The lower leg of an exoskeleton ends in this part, which swings on the foot's hinge against two springs.

Measured from the ankle pin's axis, leg at rest, y up the leg:

- Hinge tongue on the foot: 20 mm thick, eye radius 12 mm. The 12 mm pin is held fast here and turns in the tongue.
- Leg tube: 22 mm outside, coming down along y, with a 5 mm cross pin at y = 31, running sideways.
- Springs: 30 mm ahead and behind, 23 mm outside and 16.6 mm inside, their upper ends at y = 30. They need centring.
- Inside each spring stands a 10 mm post, its top level with the axis. It rests on a buffer, and under load sinks 0.8 mm before it is solid. The swing must end on these posts at 15° each way, on flat faces.
- Load at a stop: 200 Nm, with 84 Nm of roll.

Quantity is 50 a year; low mass counts.

The rocker is a fork, a tube socket and two arms in one, milled from 7075-T6.

The stem is 32 mm thick. A 20.2 mm slot leaves two ears of 5.9 mm, bored in line for a tight pin. The slot ends at y = 14.5, clear of the tongue's eye. The tube's bore starts at 18 and runs up to 62 through a round collar, so the tube is held over 44 mm.

Each arm is 22 mm thick and grows from 7 mm high at the tip to 14 over the relief beside the stem. Under it a horn reaches down inside the spring. Its root, 12.5 × 9 mm, measures 15.4 mm across corners and so centres the spring. Its tip is cut at 15°, and lands flat on the post.

The contact is 31.6 mm from the axis, so 200 Nm gives 6.3 kN. This force leans 15° to the horn. Bending, 6,300 × sin 15° × 22 / 234, and compression together give about 200 MPa at the root. That is with the faces flat. Once the post has sunk its 0.8 mm, the rocker stands 1.3° further on and bears on the outer edge of the horn's tip, 34.7 mm from the axis. The force is then 5.8 kN, which bends the root less but will mark the edge. So the part as drawn misses the stop at 15° on flat faces. Each horn must be 0.8 mm longer, measured square to its tip. It then touches the post at 13.4°, and lies flat on it at 15°, when the post is solid. This adds about 4% to the stress at the root.

CAD program (CadQuery, mm):

```python
"""Ankle rocker. A horn under each arm reaches down inside the spring, and lands flat on its stop at the end of the swing."""

from math import acos, atan2, cos, hypot, radians, sin, tan
import cadquery as cq

ANKLE_SWING = 15  # each way from rest
LEAD_IN = 0.5
DRIVE_FIT = 0.03
SHANK_TUBE = (22, 17, 250)
ANKLE_SPRING_X = 30
ANKLE_PIN = (12, 32)
ANKLE_PIN_SEAT = ANKLE_PIN[0] - DRIVE_FIT
ANKLE_EYE = 12  # radius of the tongue and the ears
BASE_TONGUE = 10
ROCKER_HALF = 16
ROCKER_STEM = 15
ROCKER_ARM = (42, 30, 37, 48, 11)  # reach, underside, top at the tip, top at the stem, half width
ROCKER_TOP = 62
ROCKER_SLOT = 14.5
ROCKER_HORN = (12.5, 9, 27.5, 33.5)  # length and width of the root, which centres the spring; the two edges of the tip
TUBE_SEAT = 18
ROCKER_PIN_Y = 31

(reach, under, tip, top, arm), (root, wide, *edges) = ROCKER_ARM, ROCKER_HORN
inner, outer, relief = ANKLE_SPRING_X - root / 2, ANKLE_SPRING_X + root / 2, 4.2

# The stem runs down tangent to the round of the ears
lean = atan2(ROCKER_SLOT, ROCKER_STEM) - acos(ANKLE_EYE / hypot(ROCKER_STEM, ROCKER_SLOT))
eye_x, eye_y = ANKLE_EYE * cos(lean), ANKLE_EYE * sin(lean)
stem = (
    cq.Workplane("XY")
    .moveTo(-eye_x, eye_y)
    .threePointArc((0, -ANKLE_EYE), (eye_x, eye_y))
    .lineTo(ROCKER_STEM, ROCKER_SLOT)
    .lineTo(ROCKER_STEM, top)
    .lineTo(-ROCKER_STEM, top)
    .lineTo(-ROCKER_STEM, ROCKER_SLOT)
    .close()
    .extrude(ROCKER_HALF, both=True)
)
collar = cq.Workplane("ZX", origin=(0, top, 0)).circle(ROCKER_STEM - 0.5).extrude(ROCKER_TOP - top)

# One arm, with a round relief between the stem and the horn
side = (
    cq.Workplane("XY")
    .moveTo(0, under - 1)
    .lineTo(ROCKER_STEM, under - 1)
    .lineTo(ROCKER_STEM, under)
    .tangentArcPoint((ROCKER_STEM + relief, under + relief), relative=False)
    .lineTo(inner - relief, under + relief)
    .tangentArcPoint((inner, under), relative=False)
    .lineTo(reach, under)
    .lineTo(reach, tip)
    .lineTo(ROCKER_STEM + 6, top)
    .lineTo(0, top)
    .close()
    .extrude(arm, both=True)
)
upper_corners = cq.selectors.BoxSelector((ROCKER_STEM + 5, tip - 1, -arm), (reach + 1, top + 1, arm))
side = side.edges("|Z").edges(upper_corners).fillet(4)
side = side.edges("|Z").edges(">X").edges("<Y").fillet(1)

horn = (
    cq.Workplane("XY")
    .polyline([
        (inner, under),
        (inner, under - 10),
        *((x, x * tan(radians(ANKLE_SWING))) for x in edges),
        (outer, under - 5),
        (outer, under),
    ])
    .close()
    .extrude(wide / 2, both=True)
)
side = side.union(horn)

slot = (
    cq.Workplane("XY")
    .box(40, ROCKER_SLOT + 25, 2 * (BASE_TONGUE + 0.1))
    .translate((0, (ROCKER_SLOT - 25) / 2, 0))
)

rocker = stem.union(side).union(side.mirror("YZ")).union(collar).cut(slot)
rocker = (
    rocker.copyWorkplane(cq.Workplane("ZX", origin=(0, ROCKER_TOP, 0)))
    .cskHole(SHANK_TUBE[0], SHANK_TUBE[0] + 2 * LEAD_IN, 90, depth=ROCKER_TOP - TUBE_SEAT)
)
rocker = (
    rocker.copyWorkplane(cq.Workplane("XY", origin=(0, 0, ROCKER_HALF)))
    .cskHole(ANKLE_PIN_SEAT, ANKLE_PIN_SEAT + 2 * LEAD_IN, 90, depth=2 * ROCKER_HALF)
)
rocker = (
    rocker.copyWorkplane(cq.Workplane("XY", origin=(0, ROCKER_PIN_Y, ROCKER_HALF)))
    .hole(5, depth=2 * ROCKER_HALF)
)

result = rocker
```
